A 400 W servo motor drives a robot's first axis by belt, inside a closed base. The plate wanted here joins the motor to two rails and lets the belt be tightened. The datum is the motor's axis, with x along the belt's pull.

1. Motor: 60 mm square flange, 50 mm pilot 2.5 mm high, four 5.5 mm holes on a 70 mm circle at 45°. Its screws enter from the motor's side.
2. Rails: flat, 60 mm long and 20 mm wide, centred on y = ±42, with M5 threads at x = ±22.
3. The motor must move at least 1.5 mm each way along x, then be locked.
4. About 50 W has to pass from the motor's flange to the rails, with less than 5 K lost on the way.
5. Room: with the motor on, the plate is lowered through a 250 mm bore, whose axis lies 79.7 mm from the datum along x.
6. 300 a year.

The heat settles the material. From the motor's edge to the middle of a rail is 12 mm, through a section of 66 × 8 mm. In 6061 that passes 167 × 0.000528 / 0.012 = 7.3 W/K on each side, so 25 W loses 3.4 K. Steel, at about 50 W/m K, would lose 11 K.

The plate is 66 × 104 mm, which covers both rails fully. Laser cutting gives the outline and slots; the pilot and threads follow.

The motor's pilot sits in a 50 H7 bore with a lead-in on its own side. The four M5 threads go right through the 8 mm, so no nuts are needed on the belt's side.

The four slots are 5.8 mm wide and 8.8 mm long, which gives an M5 screw 1.9 mm each way. They lie outside the motor's flange, so a driver reaches them with the motor fitted.

The model, in CadQuery:

```python
"""J1 motor plate."""

import math
import cadquery as cq

CLEAR = 5.5  # M5
LEAD = 0.5
PILOT, PCD, MOTOR_M = 50, 70, 5
THICK, NOSE = 8, 33
RAIL = (60, 20)
RAIL_Y = 42
RAIL_TAPS = 22
SLOT = 1.5  # travel each way, to tighten a belt

slot_width = max(CLEAR, 0.725 * THICK)
screw_pitch = PCD / math.sqrt(2)

outline = (
    cq.Workplane("XY")
    .box(2 * NOSE, 2 * RAIL_Y + RAIL[1], THICK, centered=(True, True, False))
    .edges("|Z")
    .fillet(8)
)

# motor pilot
plate = (
    outline.cut(cq.Workplane("XY").circle(PILOT / 2).extrude(THICK))
    .faces("<Z")
    .edges(cq.selectors.RadiusNthSelector(-1))
    .chamfer(LEAD)
)

motor_screws = (
    cq.Workplane("XY")
    .rarray(screw_pitch, screw_pitch, 2, 2)
    .circle(MOTOR_M / 2)
    .extrude(THICK)
)

slots = (
    cq.Workplane("XY")
    .rarray(2 * RAIL_TAPS, 2 * RAIL_Y, 2, 2)
    .slot2D(2 * SLOT + slot_width, slot_width)
    .extrude(THICK)
)

result = plate.cut(motor_screws).cut(slots)
```
